Behind each door of a bathroom cabinet lies a loose shelf for towels and bottles, 150 N in all. People move it up or down by hand, and it must not slide off when things are dragged across it.

- Side walls of the bay: 407.5 mm apart.
- Depth available: 485 mm behind a post, measured from the post's rear face to 9 mm before the back sheet.
- Supports: four steel pins, 5 mm across, reaching 8.5 mm out of the walls, each with a collar 7 mm across and 1.5 mm thick against the wall. The front pair is 42 mm behind the post, the rear pair 406 mm further back.
- Damp towels and drips.

Two in each cabinet; 1,000 a year.

Four pins carry 37.5 N each, and the board between them hardly bends: 150 N spread over a 400 mm span gives about 0.07 mm in 18 mm plywood 480 mm deep. Strength would allow a thinner sheet, but the 18 mm leaves 14 mm of wood over the pin seats.

The shelf is 403.5 mm wide, so it has 2 mm to each wall, which leaves 0.5 mm to the pins' collars, and can be lifted without jamming. Four seats are routed in the underside, 6 mm wide, 4 mm deep and open at the ends. They drop over the 5 mm pins, and the shelf's weight keeps them there, so a push or pull can't drag it off. To move it, one lifts it more than 4 mm and resets the pins. No clip or screw is needed.

The model, in OpenSCAD:

```openscad
// Shelf. Origin in the middle of its underside, 245 mm behind the post's rear face; the front is toward -y.

$fn = 96;
eps = 0.01;

T = 18;  // case plywood, rails and frames
GAP = 3;
FRONT_W = 367;
COLUMN = FRONT_W + GAP;
HALF = 2 * COLUMN + GAP / 2;
PACKER_T = 27;
OUTER_X = COLUMN - T - PACKER_T;
PIN_Y = [137, 543];
SEAT_W = 6;  // the pins lie in seats under the shelf, which keep it from sliding
SEAT_L = 7;
SEAT_DEPTH = 4;
SHELF_W = HALF - OUTER_X - T / 2 - 4;
SHELF_D = 480;

module seats() {
    for (x = [-1, 1] * SHELF_W / 2, y = [-1, 1] * (PIN_Y[1] - PIN_Y[0]) / 2)
        translate([x, y, -eps])
            linear_extrude(SEAT_DEPTH + eps)
                hull()
                    for (end = [-SEAT_L, SEAT_L])
                        translate([end, 0])
                            circle(d = SEAT_W);
}

module shelf() {
    difference() {
        translate([-SHELF_W / 2, -SHELF_D / 2, 0])
            cube([SHELF_W, SHELF_D, T]);
        seats();
    }
}

shelf();
```
